Clients watch this seamless skin stretch and fold on a moving robotic finger. Staff pull it on and off by hand.

- Skeleton: 10.5 mm round, on a 24 mm flange. The first hinge is 9 mm above the flange, the next two are 20 and 19 mm further on, and the tip is 18 mm beyond the last. At rest the hinges lean 3°, 13° and 4° toward the palm.
- The two longer links each have a groove at mid-length, 1.8 mm wide and 0.5 mm deep.
- Tip: from 6 mm beyond the last hinge it rounds over toward the back, to an end 3.8 mm behind its axis. A flat for the nail lies 4 mm behind the axis, from 8 mm beyond the hinge to the end.
- Root: eight stems of 2.3 mm on a 19.5 mm circle, one toward the palm. Their 4 mm heads start 3.8 mm above the flange.
- The hinges bend by 55°, 42° and 31° from rest. Each may resist with at most 15 N mm, yet from the full curl the skin must open the first against 3 N mm.
- Outside: a lifelike finger, 60 to 80 mm long, at most 20 mm thick above the root.
- Misted with water. 20 a year.

Softness decides the material. Platinum silicone of Shore 00-30 has about 0.1 MPa, which makes each hinge a spring of 12 to 14 N mm per radian. At 55°, or 0.96 rad, that is about 13 N mm: under the limit, and enough to lift 3 N mm.

The sleeve is moulded in one shot on a loose core bent like the resting finger, so it has no seam to open. It cures at room temperature and hardly shrinks.

Inside, it is 0.3 mm smaller in radius than the long links, with necks for their grooves. Over the hinges it stands 0.15 mm clear for 10, 15 and 8 mm; a longer free band bends more softly. At the root, 2.3 mm holes stretch by 74% to pass the 4 mm heads.

Outside, it is 68 mm high and about 17 mm thick across the lumps of the middle knuckle, with creases, a pad, and strands running down to the stems. The room under the side strands is filled, so that the mould can draw.

CAD program (FreeCAD, mm):

```python
"""Skin."""

import math
import FreeCAD as App
import Part
from FreeCAD import Vector

BONE_D = 10.5
J1_HEIGHT, FIRST_LENGTH, MIDDLE_LENGTH, TIP_LENGTH = 9, 20, 19, 18
POSE = (3, 13, 4)  # bend of J1, J2 and J3 as the finger stands
SHOULDER = 3
GROOVE_W, GROOVE_DEPTH = 1.8, 0.5  # round the middle of a link; the skin keys into it
PAD_START, PAD_LEAN = 6, 0.8  # the pad shrinks toward the nail
NAIL_START, NAIL_X = 8, -4
ANCHORS, ANCHOR_CIRCLE, ANCHOR_H = 8, 19.5, 5
STEM_D = 2.3
HEAD_D = 4
HEAD_T = 1.2
SKIN = [
    (-7.2, 0, 7.2, 0, 7.2, 2),
    (-7.1, 4, 7.2, 4, 7.1, 2),
    (-6.8, 4.9, 7.2, 4.9, 6.9, 2),
    (-7.2, 5.8, 7.2, 5.8, 7.2, 2),  # rim above the anchors
    (-7.1, 9, 6.9, 8.8, 7.1, 2),
    (-7.1, 11.5, 6.5, 10.4, 7.1, 2),  # crease of J1
    (-7.1, 13.4, 6.7, 12.2, 7.3, 2),
    (-7.0, 15, 7.6, 13.8, 7.5, 2),
    (-6.9, 17.5, 8.1, 16.2, 7.6, 2),
    (-6.7, 20, 8.3, 19.1, 7.6, 2),
    (-6.3, 22.3, 8.1, 21.7, 7.5, 2),
    (-5.9, 24.9, 7.8, 24.4, 7.3, 2),  # waist under J2
    (-6.5, 25.9, 7.9, 25.4, 7.4, 2),
    (-6.9, 27.3, 8.4, 26.4, 7.5, 2),
    (-6.7, 29.2, 9.0, 27.8, 7.6, 2),
    (-6.2, 31.2, 9.5, 29.4, 7.7, 2),  # fold under the middle knuckle; it fades toward the palm side
    (-6.0, 32.4, 9.9, 30.8, 7.9, 2.7),
    (-5.7, 34.2, 10.3, 32.6, 8.0, 3.1),  # the knuckle swells to a lump on both sides of the back
    (-4.8, 37.3, 11.0, 35.4, 7.9, 2.4),
    (-3.5, 40.4, 11.6, 38.2, 7.7, 2),
    (-2.1, 43.2, 11.7, 40.6, 7.5, 2),
    (-1.0, 45.4, 11.7, 42.6, 7.3, 2),  # waist under J3
    (-0.6, 47.6, 12.0, 44.2, 7.2, 2),
    (0.0, 49.7, 12.3, 45.1, 7.2, 2),
    (0.6, 51.3, 12.7, 45.8, 7.1, 2),
    (0.4, 52.2, 13.1, 46.4, 7.3, 2.3),  # ridge over J3
    (1.2, 53.1, 13.6, 47.0, 7.2, 2),
    (1.6, 54.4, 14.5, 48.3, 7.4, 2.1),
    (2.1, 55.9, 15.3, 50.5, 7.6, 2.2),
    (2.7, 57.5, 16.0, 53.4, 7.6, 2.3),
    (3.3, 59.3, 16.2, 56.4, 7.3, 2.4),  # pad
    (3.8, 61.2, 15.9, 59.5, 6.7, 2.5),
    (4.2, 63.0, 14.8, 62.1, 5.8, 2.5),
    (4.5, 64.6, 13.1, 64.2, 4.8, 2.5),
    (5.4, 66.2, 10.8, 66.1, 3.4, 2.3),
    (6.0, 67.3, 8.8, 67.2, 1.9, 2),
    (6.5, 67.9, 7.3, 67.8, 0.6, 2),
]
SKIN_STEP, SKIN_SPANS = 0.6, 9  # between sections, and round half of each
SKIN_GRIP, FREE_GAP, FREE_TAPER = 0.3, 0.15, 0.6
FREE_BAND = (10, 15, 8)  # the longer the band, the softer that joint
FOOT_D, FOOT_RIM, FOOT_H = 23.6, 0.8, 2.4  # the skin spreads over the flange and round every stem
WEB_W = 1.6  # a web runs to each stem, under its head
BUMP_X, BUMP_Z, BUMP_R = -5.9, 11.5, 2  # on the back of J1
DIMPLE_R, DIMPLE_DEPTH = 2.5, 0.25  # over each end of a pivot
WRAP_D, WRAP_ANCHORS = (3.9, 3.2, 3.8), (-45, 0, 45)  # on the palm side it sweeps up the stems from the foot, and swells under the heads
SWELL_AT, SWELL_D, SWELL_H = 5.4, (8.4, 3.6), 8  # it fills the room under the side strands, so that the mould can draw
# Strands to those stems, alike on both sides: bearing, radius, height and thickness at the finger, midway and at the stem.
STRANDS = [
    ((0, 5, 8, 3.2), (0, 7, 5.3, 2.8), (0, 9.6, 3.5, 2.4)),
    ((33, 5.2, 10.2, 2.6), (38, 7.1, 6.8, 1.7), (44, 9.3, 3.4, 2.2)),
    ((82, 5.4, 9.8, 2.6), (71, 7.3, 5.4, 2), (47, 9.6, 2, 1.9)),
]
FOLD = ((172, 6.4, 11.2, 1.8), (148, 6.7, 9.8, 1.5), (120, 6.2, 8, 1.2))  # likewise, from the bump down across J1
HOLLOW = ((62, 7.6, 9, 0.8), (55, 7.7, 6.8, 2), (50, 9, 4.6, 1.6))  # likewise, the eye between the two side strands
ORIGIN, Z_AXIS = Vector(0, 0, 0), Vector(0, 0, 1)
MAX_DEGREE = 8  # of the lofted surfaces


def step(height, bend=0):
    """A move up along a link, then a bend about its pivot."""
    return App.Placement(Vector(0, 0, height), App.Rotation(Vector(0, 1, 0), bend))


J1 = step(J1_HEIGHT, POSE[0])
J2 = J1 * step(FIRST_LENGTH, POSE[1])
J3 = J2 * step(MIDDLE_LENGTH, POSE[2])


def ring(place, radius):
    return Part.Wire([Part.makeCircle(radius)]).transformed(place.toMatrix())


def at_anchors(shape, bearings=tuple(i * 360 / ANCHORS for i in range(ANCHORS))):
    """Copies of a shape on the anchor circle."""
    moved = shape.translated(Vector(ANCHOR_CIRCLE / 2, 0, 0))
    return [moved.rotated(ORIGIN, Z_AXIS, bearing) for bearing in bearings]


def tip_bone(overhang):
    """The body of the tip link: a round neck, a pad that curves over to the back, and a flat for the nail."""
    rings = []
    for angle in range(0, 91, 12):
        r = BONE_D / 2 * math.cos(math.radians(angle))
        z = PAD_START + (TIP_LENGTH - PAD_START) * math.sin(math.radians(angle))
        rings.append(ring(App.Placement(Vector(-PAD_LEAN * (BONE_D / 2 - r), 0, z), App.Rotation()), r))
    body = Part.makeLoft(rings, True, False, False, MAX_DEGREE)
    body = body.fuse(Part.makeCylinder(BONE_D / 2, PAD_START + overhang, Vector(0, 0, -overhang))).removeSplitter()
    corners = [(-BONE_D, NAIL_START - BONE_D - NAIL_X), (NAIL_X, NAIL_START), (NAIL_X, TIP_LENGTH + 1), (-BONE_D, TIP_LENGTH + 1)]
    outline = Part.makePolygon([Vector(x, -BONE_D, z) for x, z in corners + corners[:1]])
    return body.cut(Part.Face(outline).extrude(Vector(0, 2 * BONE_D, 0)))


def even_rows(rows, step):
    """Rows at even steps, on smooth curves through the given ones that never overshoot them."""
    gaps = [(math.dist(a[:2], b[:2]) + math.dist(a[2:4], b[2:4])) / 2 for a, b in zip(rows, rows[1:])]
    rates = [[(v - u) / gap for u, v in zip(a, b)] for a, b, gap in zip(rows, rows[1:], gaps)]
    slopes = [rates[0], *([2 * p * q / (p + q) if p * q > 0 else 0 for p, q in zip(a, b)] for a, b in zip(rates, rates[1:])), rates[-1]]
    count, out = round(sum(gaps) / step), []
    for i in range(count + 1):
        s, k = i * sum(gaps) / count, 0
        while k < len(gaps) - 1 and s > gaps[k]:
            s, k = s - gaps[k], k + 1
        t, gap = s / gaps[k], gaps[k]
        out.append([
            (1 + 2 * t) * (1 - t) ** 2 * a + t * t * (3 - 2 * t) * b + t * (1 - t) * gap * ((1 - t) * p - t * q)
            for a, b, p, q in zip(rows[k], rows[k + 1], slopes[k], slopes[k + 1])
        ])
    return out


def spline(points, start, end):
    """A cubic spline through points at whole parameters, with the given derivatives at its ends."""
    last = len(points) - 1
    slopes = [start] + [Vector(0, 0, 0)] * (last - 1) + [end]
    for _ in range(30):  # settles to an even curvature across every point
        for i in range(1, last):
            slopes[i] = ((points[i + 1] - points[i - 1]) * 3 - slopes[i - 1] - slopes[i + 1]) * 0.25
    poles = [points[0], points[0] + start * (1 / 3)]
    for i in range(1, last):
        poles.append(points[i] * 2 - points[i + 1] + (slopes[i] * 2 + slopes[i + 1]) * (1 / 3))
    poles += [points[-1] - end * (1 / 3), points[-1]]
    curve = Part.BSplineCurve()
    curve.buildFromPolesMultsKnots(poles, [4] + [1] * (last - 1) + [4], [float(i) for i in range(last + 1)], False, 3)
    return curve.toShape()


def skin_section(back_x, back_z, palm_x, palm_z, half_width, fullness):
    """An oval from the back to the palm side; its back half is the flatter."""
    back, palm, across = Vector(back_x, 0, back_z), Vector(palm_x, 0, palm_z), Vector(0, half_width, 0)
    middle, turn, halves = (back + palm) * 0.5, math.pi / SKIN_SPANS, []
    for crown, side, n in ((back - middle, across, fullness), (palm - middle, across * -1, 2)):
        rays = [(math.sin(k * turn), math.cos(k * turn)) for k in range(SKIN_SPANS + 1)]
        points = [middle + (crown * s + side * c) * (1 / (abs(s) ** n + abs(c) ** n) ** (1 / n)) for s, c in rays]
        halves.append(spline(points, crown * turn, crown * -turn))
    return Part.Wire(halves)


def strand(stations, side):
    points = [App.Rotation(Z_AXIS, side * bearing).multVec(Vector(r, 0, z)) for bearing, r, z, _ in stations]
    ways = [points[1] - points[0], points[2] - points[0], points[2] - points[1]]
    rings = []
    for point, way, station in zip(points, ways, stations):
        level = way.cross(Vector(0, 0, side))
        turn = App.Rotation(level, way.cross(level), way, "ZXY")
        rings.append(ring(App.Placement(point, turn), station[3] / 2))
    return Part.makeLoft(rings, True, False, False, MAX_DEGREE)


def stem_wrap():
    """The waisted collar of skin round an anchor's stem, with a column above it that takes in the ends of the strands."""
    top = ANCHOR_H - HEAD_T
    column_top = top + HEAD_D  # the room for the head takes the whole column away
    low, mid, high = [Vector(d / 2, 0, z) for d, z in zip(WRAP_D, (FOOT_RIM, (FOOT_RIM + top) / 2, top))]
    waist = Part.Arc(low, mid, high).toShape()
    rest = Part.makePolygon([high, Vector(WRAP_D[2] / 2, 0, column_top), Vector(0, 0, column_top), ORIGIN, Vector(WRAP_D[0] / 2, 0, 0), low])
    return Part.Face(Part.Wire([waist] + rest.Edges)).revolve(ORIGIN, Z_AXIS, 360)


def skin_foot():
    """The disc of skin over the flange; it curves up to the finger from a level rim."""
    inner, outer = Vector(BONE_D / 2 + 1, 0, FOOT_H), Vector(FOOT_D / 2, 0, FOOT_RIM)
    rim = Part.makePolygon([inner, Vector(0, 0, FOOT_H), ORIGIN, Vector(FOOT_D / 2, 0, 0), outer])
    half = math.atan2(inner.z - outer.z, outer.x - inner.x)  # half the angle of the arc
    r = (outer.x - inner.x) / math.sin(2 * half)
    middle = outer + Vector(-r * math.sin(half), 0, r * (1 - math.cos(half)))
    sweep = Part.Arc(outer, middle, inner).toShape()
    return Part.Face(Part.Wire(rim.Edges + [sweep])).revolve(ORIGIN, Z_AXIS, 360)


def skin_outside():
    """The finger as one solid, out to the surface of its skin; the anchors' heads lie outside it."""
    finger = Part.makeLoft([skin_section(*row) for row in even_rows(SKIN, SKIN_STEP)], True, False, False, MAX_DEGREE)

    dimples = []
    for joint in (J1, J2, J3):
        reach = Vector(0, FOOT_D, 0)
        pivot = Part.makeLine(joint.Base - reach, joint.Base + reach)
        for end in pivot.common(finger).Vertexes:
            face = min(finger.Faces, key=lambda f: f.distToShape(end)[0])
            normal = face.normalAt(*face.Surface.parameter(end.Point))
            dimples.append(Part.makeSphere(DIMPLE_R, end.Point + normal * (DIMPLE_R - DIMPLE_DEPTH)))
    finger = finger.cut(dimples)

    bump = Part.makeSphere(BUMP_R, Vector(BUMP_X, 0, BUMP_Z))
    web_l = (ANCHOR_CIRCLE - BONE_D) / 2
    web = Part.makeBox(web_l, WEB_W, ANCHOR_H - HEAD_T, Vector(-web_l, -WEB_W / 2, 0))
    swells = [
        Part.makeCone(SWELL_D[0] / 2, SWELL_D[1] / 2, SWELL_H, App.Rotation(Z_AXIS, bearing).multVec(Vector(SWELL_AT, 0, 0)))
        for bearing in WRAP_ANCHORS if bearing
    ]
    foot = skin_foot().fuse(at_anchors(web) + at_anchors(stem_wrap(), WRAP_ANCHORS) + swells).removeSplitter()
    finger = finger.fuse([bump, foot]).removeSplitter()

    for stations in (*STRANDS, FOLD):
        for side in (-1, 1) if stations[0][0] else (1,):
            finger = finger.fuse(strand(stations, side))

    # Only the heads on the palm side meet the skin above their undersides.
    head = Part.makeCylinder(HEAD_D / 2, ANCHOR_H, Vector(0, 0, ANCHOR_H - HEAD_T))
    for room in at_anchors(head, WRAP_ANCHORS):
        finger = finger.cut(room)
    for side in (-1, 1):
        finger = finger.cut(strand(HOLLOW, side))
    return finger


def skin_core():
    """The room inside the sleeve: tight on the root and the two long links, with a neck in each groove, a wider band over each hinge, and the tip's own size round the tip."""
    grip, free = BONE_D / 2 - SKIN_GRIP, BONE_D / 2 + FREE_GAP
    stations = [(App.Placement(), grip)]
    for joint, bend, band, link in zip((J1, J2, J3), POSE, FREE_BAND, (FIRST_LENGTH, MIDDLE_LENGTH, None)):
        below = joint * step(0, -bend)
        stations += [(below * step(-band / 2 - FREE_TAPER), grip), (below * step(-band / 2), free), (joint * step(0, -bend / 2), free), (joint * step(band / 2), free)]
        if link:
            neck = [(-GROOVE_W / 2, grip), (GROOVE_DEPTH - GROOVE_W / 2, grip - GROOVE_DEPTH), (GROOVE_W / 2 - GROOVE_DEPTH, grip - GROOVE_DEPTH), (GROOVE_W / 2, grip)]
            stations += [(joint * step(band / 2 + FREE_TAPER), grip), *((joint * step(link / 2 + z), r) for z, r in neck)]
    stations.append((J3 * step(FREE_BAND[-1] / 2 + FREE_TAPER), grip))
    core = Part.makeLoft([ring(place, r) for place, r in stations], True, True, False, MAX_DEGREE)
    return core.fuse(tip_bone(-SHOULDER).transformed(J3.toMatrix())).removeSplitter()


def button_holes():
    return at_anchors(Part.makeCylinder(STEM_D / 2, ANCHOR_H))


skin = skin_outside()
skin = skin.cut(skin_core())
skin = skin.cut(button_holes())

result = skin
Part.show(result)
```
